Each of a drone's four rotor motors needs a fixed part that holds its stator and bearings, 800,000 a year in all. Heights are along the axis from the spinning bell's lower rim. The arm gives a flat seat at -4 in a cup 24.3 mm across, with three 2.2 mm holes on a 17 mm circle through a 1.6 mm floor, for M2 x 4 screws from below. The floor is also open in the middle, 9.4 mm across, for the lower bearing, the clip and the shaft's end, and between two of the screw holes, from 7.5 to 12.1 mm off the axis and over 48 degrees, 26 degrees from one hole and 46 from the other, for the leads. The stator has an 11.54 mm bore and stands from 1.2 to 7.2; from 7 mm off the axis outward, its windings overhang each end by up to 1.4 mm. Two 4 x 9 x 4 mm bearings carry the shaft; the lower must stand 0.1 mm proud at -4.1, so that a clip slides in under it, and the upper starts at 2.4. The bell's underside passes at 9.1, and its hub, 6 mm across, dips to 7.4. The shaft pulls up with 7 N at up to 30,000 rpm, and a 5 N spring washer presses down on the upper bearing. Cooling air and three leads must get through.

Stator and bearings have to share one axis, and the screws need real threads in little height, so I choose die-cast aluminium with machined seats. A plastic base would creep under the bearings' press fit.

A 24 mm disc, 3 mm thick, carries an 11.5 mm tube. The M2 x 4 screws pass the arm's 1.6 mm floor and reach 2.4 mm into the thread. The bearings sit in 8.99 mm bores, with at least 1.25 mm of wall round them. Between them a 2.5 mm shoulder stays standing: the lower bearing pushes up on it with the lift, the upper one down with the washer. Its 7.6 mm bore touches only the outer rings.

The stator rests on a step at 1.2 mm and is bonded with 0.02 mm of play all round. Its seat and the upper bearing's bore are cut in one chucking. Between the screws are three windows open to the rim. The one over the lead opening in the arm's floor lets air and all three leads pass; the other two end on the closed floor and only save weight.

The part in CadQuery (millimetres):

```python
"""Motor base. cast: with stock on the bore and the stator's seat, and without its tapped holes."""

import math
import cadquery as cq

M2 = 2.0
STACK_Z = 1.2
BASE_D, BASE_Z, BASE_T, TUBE_D, TUBE_TOP = 24, -4, 3, 11.5, 7.8
MOTOR_BEARING = (4, 5.6, 7.4, 9, 4)  # 684: bore, inner ring, inside of the outer ring, outside, width
MOTOR_BEARINGS_Z = (BASE_Z - 0.1, 2.4)  # the lower one stands proud, so that the clip slides on from the side
MOTOR_SCREW_R, MOTOR_SCREW_ANGLES = 8.5, (0, 120, 240)
PRESS = 0.02


def turned(*steps):
    """A round body through steps (t, diameter)."""
    points = [(0, steps[0][0]), *((d / 2, t) for t, d in steps), (0, steps[-1][0])]
    return cq.Workplane("XZ").polyline(points).close().revolve(360, (0, 0), (0, 1))


def motor_screws():
    return [(MOTOR_SCREW_R * math.cos(math.radians(a)), MOTOR_SCREW_R * math.sin(math.radians(a))) for a in MOTOR_SCREW_ANGLES]


cast = False

_, _, lip, bore, width = MOTOR_BEARING
top, low, high = BASE_Z + BASE_T, MOTOR_BEARINGS_Z[0] + width, MOTOR_BEARINGS_Z[1]
bore -= PRESS / 2

base = turned((BASE_Z, BASE_D - 0.3), (top, BASE_D))
if cast:
    base = base.union(turned((top, TUBE_D + 1.9), (STACK_Z, TUBE_D + 1.7), (STACK_Z + 0.3, TUBE_D + 1.1), (TUBE_TOP, TUBE_D + 0.5)))
    base = base.cut(turned((BASE_Z - 1, lip + 0.9), (TUBE_TOP + 1, lip - 0.9)))
else:
    base = base.union(turned((top, TUBE_D + 1.9), (STACK_Z, TUBE_D + 1.7), (STACK_Z, TUBE_D), (TUBE_TOP - 0.3, TUBE_D), (TUBE_TOP, TUBE_D - 0.6)))
    # The shoulder between the bearings takes the thrust up and the bell's weight down
    base = base.cut(turned((BASE_Z, bore + 0.6), (BASE_Z + 0.3, bore), (low, bore), (low, lip + 0.2), (high, lip + 0.2), (high, bore), (TUBE_TOP - 0.2, bore), (TUBE_TOP, bore + 0.4)))
    base = base.cut(cq.Workplane("XY", origin=(0, 0, BASE_Z)).pushPoints(motor_screws()).circle(M2 / 2).extrude(BASE_T))

# Three windows: one passes cooling air and the leads, the other two save weight
window = (
    cq.Workplane("XY", origin=(0, 0, BASE_Z - 0.01))
    .placeSketch(cq.Sketch().push([((7.4 + 14) / 2, 0)]).rect(14 - 7.4, 2 * 4.4).reset().vertices().fillet(1.2))
    .extrude(BASE_T + 0.02, taper=math.degrees(math.atan(0.06)))
)
for a in MOTOR_SCREW_ANGLES:
    base = base.cut(window.rotate((0, 0, 0), (0, 0, 1), a + 60))

result = base
```
